A carrier's deck has a fixed frame at each end that keeps the load from sliding off. The rail asked for here is the frame's foot. Positions count from its middle.

- Two uprights, 30 mm wide, stand outside its ends; the frame is 770 mm wide overall.
- Two posts, 30 mm square, stand on it at ±180 mm.
- Four M8 bolts at ±123 and ±306 mm pull it down on to a flat deck. Each runs in a sleeve, 13.9 mm outside and 28 mm long, which enters from below and ends flush.
- Load: 200 kg leaning on the frame on a 15° slope, 508 N, at worst 375 mm above the deck.
- Outdoors, painted with the frame; low mass.
- 80 a year.

Because the posts are 30 mm square, I use the same square tube for the rail: 30 x 30 x 2 mm in 6063-T6, whose flat faces take the posts without coping. It is sawn square to 710 mm, which fits between the uprights, and is welded to them.

The load tries to roll the rail over its edge with 508 N x 0.375 m = 190 Nm. A closed tube resists that twist far better than an angle or a channel of the same wall.

Each bolt place has two hole sizes on one axis. The lower wall is opened to 14 mm for the sleeve; the upper has 9 mm, just for the bolt. The sleeve thus passes the lower wall and stops under the upper one, where it backs the bolt's washer. All holes are drilled from one side.

The part in build123d (millimetres):

```python
"""Frame bottom rail. x counts from one end, so its middle lies at x = 355; y points up, and the face at y = -15 lies on the deck."""

import math
from build123d import *

CLEAR = {4: 4.5, 5: 5.5, 6: 6.6, 8: 9, 10: 11, 12: 13.5}  # clearance holes
DECK_W, DECK_L, DECK_Z = 770, 1150, 515
BEARER_L = 414
BEARER_H = 20
END_BAR_L, END_BAR_Y, END_BAR_MITRE = 761.5, 556.8, 6  # a bar under the deck, below each end frame: length, place and mitre
RAIL, RAIL_WALL, RAIL_R = 30, 2, 2.5
FRAME_H = 390
FRAME_CLIP = 130
FRAME_BOLTS_X = (-306, -123, 123, 306)
FRAME_SLEEVE = 14
FRAME_Y = (DECK_L - RAIL) / 2
MITRE = 22.5
UPRIGHT_X = (DECK_W - RAIL) / 2
UPRIGHT_L = FRAME_H - FRAME_CLIP - RAIL / 2 * math.tan(math.radians(MITRE))
CLIP_RUN = FRAME_H - RAIL / 2 - UPRIGHT_L
GATE_H = 240
GATE_L = 1084
HINGE_Y = 352
HINGE_SCREW = 18
LATCH_Y, LATCH_Z = 500, DECK_Z + GATE_H - RAIL / 2
LATCH_SCREWS = [(x, y) for x in (-30, 2) for y in (-9.5, 9.5)]
KEEPER_SCREWS = [(FRAME_Y - LATCH_Y, y) for y in (-10, 10)]
HINGE_NUT, LATCH_NUT = (5, 7, 12), (3, 5, 9)  # rivet nuts: thread, outside and length


def outline(corners, plane=Plane.XY):
    """A sketch through corners (u, v) or (u, v, fillet radius)."""
    with BuildSketch(plane) as sketch:
        Polygon(*[c[:2] for c in corners], align=None)
        for u, v, *radius in corners:
            if radius:
                fillet(sketch.vertices().sort_by_distance((u, v, 0))[0], radius[0])
    return sketch.sketch


TUBES = {
    "Frame upright": dict(length=UPRIGHT_L, mitres=(0, MITRE), holes=[(LATCH_Z - DECK_Z + y, 0, LATCH_NUT[1]) for _, y in KEEPER_SCREWS]),
    "Frame diagonal": dict(length=CLIP_RUN * math.sqrt(2), mitres=(-MITRE, MITRE)),
    "Frame top rail": dict(length=2 * (UPRIGHT_X - CLIP_RUN), mitres=(-MITRE, MITRE)),
    "Frame bottom rail": dict(length=DECK_W - 2 * RAIL, bolts=[(DECK_W / 2 - RAIL + x, 0) for x in FRAME_BOLTS_X]),
    "Frame post": dict(length=FRAME_H - 2 * RAIL),
    "Gate top rail": dict(length=GATE_L, holes=[(GATE_L / 2 + e * (LATCH_Y + x), z, LATCH_NUT[1]) for e in (-1, 1) for x, z in LATCH_SCREWS]),
    "Gate bottom rail": dict(length=GATE_L, holes=[(GATE_L / 2 + y + dy, HINGE_SCREW - RAIL / 2, HINGE_NUT[1])
                                                   for y in (-HINGE_Y, HINGE_Y) for dy in (-HINGE_SCREW, HINGE_SCREW)]),
    "Gate post": dict(length=GATE_H - 2 * RAIL),
    "Deck bearer": dict(length=BEARER_L, depth=BEARER_H),
    "Deck end bar": dict(length=END_BAR_L, mitres=(END_BAR_MITRE, -END_BAR_MITRE), bolts=[(END_BAR_L / 2 + x, FRAME_Y - END_BAR_Y) for x in FRAME_BOLTS_X]),
}


def tube(length, mitres=(0, 0), depth=RAIL, holes=(), bolts=()):
    """A length of square tube along x from 0; a positive mitre moves the cut's +y side toward +x."""
    start, end = (RAIL * math.tan(math.radians(m)) for m in mitres)
    with BuildPart() as rail:
        with BuildSketch(Plane.YZ.offset(-RAIL)):
            RectangleRounded(RAIL, depth, RAIL_R)
            RectangleRounded(RAIL - 2 * RAIL_WALL, depth - 2 * RAIL_WALL, RAIL_R - RAIL_WALL, mode=Mode.SUBTRACT)
        extrude(amount=length + 2 * RAIL)
        extrude(outline([(-start, -RAIL), (length - end, -RAIL), (length + end, RAIL), (start, RAIL)]), RAIL, both=True, mode=Mode.INTERSECT)
        for x, z, d in holes:
            with Locations(Location((x, RAIL / 2, z), (-90, 0, 0))):
                Hole(d / 2, RAIL / 4)
        for x, z in bolts:
            with Locations(Location((x, -RAIL / 2, z), (90, 0, 0))):
                Hole(CLEAR[8] / 2)
                Hole(FRAME_SLEEVE / 2, RAIL / 4)
    return rail.part


result = tube(**TUBES['Frame bottom rail'])
```
